- Turns air pressure, up to 1 MPa from either side, into rod force inside a 50 mm tube.
- The covers' stop faces are 80 mm apart. The stroke must be 60 to 61 mm, and the piston itself lands on those faces, which surround 29 mm openings.
- It sits on a 14 mm rod stem, clamped between two rings 26 mm across and 25 mm long; the whole stack is 67.5 mm.
- It carries a double-acting seal (50 x 42 x 3.2 mm) and a slit guide ring (50 x 47 x 4.8 mm).
- An O-ring of 13.5 x 1.5 mm seals it to the stem.
- Speeds reach 1,000 mm/s, in unlubricated air. 3,000 a year.

Eighty millimetres less a 60.5 mm stroke leaves 19.5 mm of piston, and puts the stroke in the middle of its band. The clamped stack allows only 17.5 mm between the rings, so each face is dished 1 mm deep. The dish does a second job: when the rim rests on a cover, air can spread under it to 40 mm across, instead of pushing only on the 29 mm opening.

The body is 49.4 mm, 0.3 mm clear of the tube all round. The guide ring has 0.1 mm, so metal never touches the bore. The seal's groove is 3.5 mm wide, which gives the seal 0.3 mm of end play. The O-ring groove sits in the middle of the bore.

I turn it from 6061-T6 bar, which keeps the moving mass low. Bore, rim and all three grooves are cut in one chucking, because the seal must run true to the stem.

CAD program (FreeCAD, mm):

```python
"""Piston. Its rim lands on the covers; the dish in each face lets the air in behind it."""

import FreeCAD as App
import Part
from FreeCAD import Vector

LEAD = 0.5
GASKET_GROOVE_W = 2
PISTON_D, PISTON_L, PISTON_DISH_D, DISH, STEM_D = 49.4, 19.5, 40, 1, 14
SEAL_W, SEAL_PLAY = 3.2, 0.3  # the piston seal's width, and its end play
PISTON_SEAL_Z, PISTON_SEAL_W, PISTON_SEAL_ROOT = 4.5, SEAL_W + SEAL_PLAY, 42
WEAR_Z, WEAR_W, WEAR_ROOT = 11.5, 5, 47


def half_section(points):
    """The half section through (radius, z) points, to be revolved about z."""
    corners = [Vector(r, 0, z) for r, z in points]
    return Part.Face(Part.makePolygon(corners + corners[:1]))


def groove(top_d, root_d, start, width):
    """The corners of a square groove, from start onward."""
    return [(top_d / 2, start), (root_d / 2, start), (root_d / 2, start + width), (top_d / 2, start + width)]


PISTON_RIM = [(PISTON_D / 2 - LEAD, 0), (PISTON_D / 2, LEAD)]
PISTON_DISH = [(PISTON_DISH_D / 2, 0), (PISTON_DISH_D / 2 - DISH, DISH), (STEM_D / 2 + LEAD, DISH), (STEM_D / 2, DISH + LEAD)]
PISTON_GASKET_D = STEM_D + 2.3

front = [*PISTON_DISH[::-1], *PISTON_RIM]
grooves = [*groove(PISTON_D, PISTON_SEAL_ROOT, PISTON_SEAL_Z, PISTON_SEAL_W), *groove(PISTON_D, WEAR_ROOT, WEAR_Z, WEAR_W)]
section = half_section([*front, *grooves, *[(r, PISTON_L - z) for r, z in front[::-1]]])
piston = section.revolve(Vector(0, 0, 0), Vector(0, 0, 1), 360)
piston = piston.cut(Part.makeCylinder(PISTON_GASKET_D / 2, GASKET_GROOVE_W, Vector(0, 0, (PISTON_L - GASKET_GROOVE_W) / 2)))

result = piston
Part.show(result)
```
